- Couples the output of the drive that turns a robot's upper arm to the hollow elbow link beyond it. Once the link is on, no tool reaches the drive's face from the end.
- Datum: the output face and its axis.
- Output: pilot 22 mm, 2 mm high; six M4 threads, 9 mm deep, on a 35 mm circle at 30 degrees and every 60 degrees on; a 4 mm dowel at 0 degrees on the same circle, standing out 5 mm.
- Link: a 71 mm socket that begins 2 mm from the output face and is 12 mm deep. Six holes for countersunk M4 point inward, 8 mm from the output face, at 0 degrees and every 60 degrees on.
- Cables pass through the middle in a 12 mm bore.
- Loads: 70 N m of torque and about 65 N m of bending, both ways.
- 300 a year.

Since the end is closed off, the joint is made in two steps: this ring is screwed to the output first, then the link slips over it and is held from the side.

It is a turned ring, 70.97 mm outside for a sliding fit in the socket, and 14 mm high to fill it. The bore is 22 mm, for pilot and cables. The top edge has a 0.8 mm chamfer, so that the link starts easily.

The axial M4 heads are sunk and bear on a floor 8.5 mm thick. With 16 mm screws that leaves 7.5 mm of thread in the output. The dowel's hole goes right through.

At 70 N m each radial screw carries 70 / 0.0355 / 6 = 330 N. Their threads are 8 mm deep, stand between the sunken heads and stop short of them. They are undone whenever the arm is taken apart, so I use 7075-T6, whose threads wear less than those of softer alloys. They are cut in a jig after turning.

The part in build123d (millimetres):

```python
"""Hub 17."""

import math
from types import SimpleNamespace
from build123d import *

SLIP = 0.03
LEAD_IN = 0.4
PITCH = {2: 0.4, 2.5: 0.45, 3: 0.5, 4: 0.7, 5: 0.8, 6: 1, 8: 1.25}
TAP_DRILL = {2: 1.6, 2.5: 2.05, 3: 2.5, 4: 3.3, 5: 4.2, 6: 5, 8: 6.8}
CLEAR = {2: 2.4, 2.5: 2.9, 3: 3.4, 4: 4.5, 5: 5.5, 6: 6.6, 8: 9}
CAP_HEAD = {2: 3.8, 2.5: 4.5, 3: 5.5, 4: 7, 5: 8.5, 6: 10, 8: 13}
DOWEL_PLAY = 0.02
SMALL = SimpleNamespace(name="small", bearing=(17, 26, 5), front=(17, 23, 4), strip=0.3, flats=16.2, bore=14.5, tube=14, post_circle=45, post_angle=-40, post=2.5, ring=21, board=52,
                        lead_at=21.9, lead=4.3, pads=(4.6, 1.15), coil_at=(22, 62), plug=(10.2, 21, 5.2), plug_at=(15, 5.5), pins=(5, 14.7, 1.9))
LARGE = SimpleNamespace(name="large", bearing=(30, 42, 7), front=(30, 37, 4), strip=0.6, flats=28.4, bore=26, tube=24, post_circle=74, post_angle=-30, post=3, ring=36, board=84,
                        lead_at=37, lead=6.1, pads=(6, 2.15), coil_at=(36.5, 50), plug=(15.5, 28, 8.2), plug_at=(24, 10), pins=(7.2, 21.65, 2.7))
BRAKES = [SimpleNamespace(name=name, rear=rear, d=d, long=long, holds=holds, grams=grams)
          for name, rear, d, long, holds, grams in (("small", SMALL, 38, 10, 0.6, 62), ("large", LARGE, 62, 13, 2.5, 190), ("knee", LARGE, 66, 20, 5, 360))]
RING_WIDE = 2.5
RING_GAP = 0.6
ENCODER_ROOM = 7


def module_size(**sizes):
    """One size of joint module, with the stations along its axis."""
    s = SimpleNamespace(**{"gear": sizes["name"], "unit": f"unit {sizes['name']}", "relief": 0, "lead_at": sizes["brake"].rear.lead_at, **sizes})
    s.rear = s.brake.rear
    s.input_z = -s.depth - 0.5
    s.stack_z = -s.depth - 1 - s.winding - s.stack
    s.wall_z = s.stack_z - s.winding - 1
    s.back_z = s.wall_z - s.rear.bearing[2] - 1
    s.ring_z = s.back_z - s.brake.long - RING_GAP - RING_WIDE
    s.tube_z = s.ring_z - RING_GAP - RING_WIDE
    s.board_z = s.back_z - s.brake.long - ENCODER_ROOM
    return s


S17 = module_size(name=17, brake=BRAKES[0], ratio=120, rated=50, mean=51, peak=70, od=80, flange=11, circle=74, count=8, screw=(3, 20), body=61, depth=14, case=66, lip=3,
                  out=18, out_d=50, out_circle=35, out_count=6, out_screw=4, pilot=22, dowel=(4, 17.5, 10), in_circle=26, in_screw=(2.5, 22),
                  stator=60, stack=12, winding=4.5, gap=43, rotor=33, rim=1.8, torque=0.6, hub=(71, 14, 4), socket=82, grams=(350, 150, 60, 164, 62))
HUB_GAP = 2
X, Y, Z = Vector(1, 0, 0), Vector(0, 1, 0), Vector(0, 0, 1)
HERE = Location()
CUT = Mode.SUBTRACT
CENTRE = [(0, 0)]


def frame(origin=(0, 0, 0), z=Z, x=None):
    """A place whose Z looks along z. Its X is the parent's X, or Y where z lies along X."""
    return Plane(origin, x_dir=x or (Y if abs(Vector(z).X) > 0.99 else X), z_dir=z).location


def facing(way, level, points=CENTRE):
    """Places that look along an axis, at that coordinate; points give the other two coordinates in their order."""
    k = [abs(v) for v in way].index(1)
    return [frame((*p[:k], level, *p[k:]), way) for p in points]


def ring(d, count, start=None, centre=(0, 0)):
    """A bolt circle, straddling the X axis unless it has a start angle."""
    turns = [math.radians((180 / count if start is None else start) + 360 * k / count) for k in range(count)]
    return [(centre[0] + d / 2 * math.cos(t), centre[1] + d / 2 * math.sin(t)) for t in turns]


def outline(*corners):
    """A face through corners (u, v) or (u, v, blend radius)."""
    points, runs = [Vector(*c[:2]) for c in corners], []
    if sum(a.cross(b).Z for a, b in zip(points, points[1:] + points[:1])) < 0:
        return outline(*corners[::-1])
    for k, (p, corner) in enumerate(zip(points, corners)):
        if len(corner) < 3 or not corner[2]:
            runs.append([p])
            continue
        a, b = (points[k - 1] - p).normalized(), (points[(k + 1) % len(points)] - p).normalized()
        half, r = math.acos(a.dot(b)) / 2, corner[2]
        runs.append([p + a * (r / math.tan(half)), p + (a + b).normalized() * (r / math.sin(half) - r), p + b * (r / math.tan(half))])
    edges = []
    for run, following in zip(runs, runs[1:] + runs[:1]):
        edges += [Edge.make_three_point_arc(*run)] if len(run) == 3 else []
        edges += [Edge.make_line(run[-1], following[0])] if (run[-1] - following[0]).length > 1e-6 else []
    return Face(Wire(edges))


def spun(*profile):
    """A solid of revolution about Z through corners (radius, z)."""
    return Solid.revolve(outline(*profile).moved(Plane.XZ.location), 360, Axis.Z)


def turn(*profile, at=HERE, mode=Mode.ADD):
    """Revolves a profile (radius, z) in the part being built."""
    revolve(outline(*profile).moved(at * Plane.XZ.location), Axis.Z.located(at), mode=mode)


def sink(places, *profile):
    tool = spun(*profile)
    add([tool.moved(at) for at in places], mode=CUT)


def drill(places, d, depth):
    sink(places, (0, 0), (d / 2, 0), (d / 2, -depth), (0, -depth))


def tap(places, m, depth, run_on=2.5, flat=False):
    """Blind threads, with the tap drill's run-on, in pitches, and its point; a flat-bottom drill spares a thin floor."""
    r, floor = TAP_DRILL[m] / 2, -depth - run_on * PITCH[m]
    sink(places, (0, 0), (m / 2, 0), (m / 2, -depth), (r, -depth), (r, floor), (0, floor if flat else floor - 0.6 * r))


def counterbore(places, m, above, below):
    """Holes for cap screws whose heads bear at the places."""
    r = (CAP_HEAD[m] + 0.7) / 2
    sink(places, (0, above), (r, above), (r, 0), (CLEAR[m] / 2, 0), (CLEAR[m] / 2, -below), (0, -below))


def output_holes(s, centre=(0, 0)):
    return ring(s.out_circle, s.out_count, centre=centre)


def output_dowel(s, centre=(0, 0)):
    return [(centre[0] + s.dowel[1], centre[1])]


def hub_screws(s):
    """Radial screws of a socket, in the frame of the output face."""
    return [Rot(Z=360 * k / s.out_count) * frame((s.socket / 2, 0, (HUB_GAP + s.hub[1]) / 2), X) for k in range(s.out_count)]


def hub_floor(s):
    return s.hub[1] - s.out_screw - 1.5


s = S17

d, high, m = s.hub
r = (d - SLIP) / 2
with BuildPart() as part:
    turn((s.pilot / 2 + LEAD_IN, 0), (r, 0), (r, high - 0.8), (r - 0.8, high), (s.pilot / 2 + 0.5, high), (s.pilot / 2, high - 0.5), (s.pilot / 2, LEAD_IN))
    counterbore(facing(Z, hub_floor(s), output_holes(s)), s.out_screw, high, high)
    drill(facing(Z, high, output_dowel(s)), s.dowel[0] + DOWEL_PLAY, high)
    tap([at * Pos(0, 0, (d - s.socket) / 2) for at in hub_screws(s)], m, 2 * m + (m < 4))

result = part.part
```
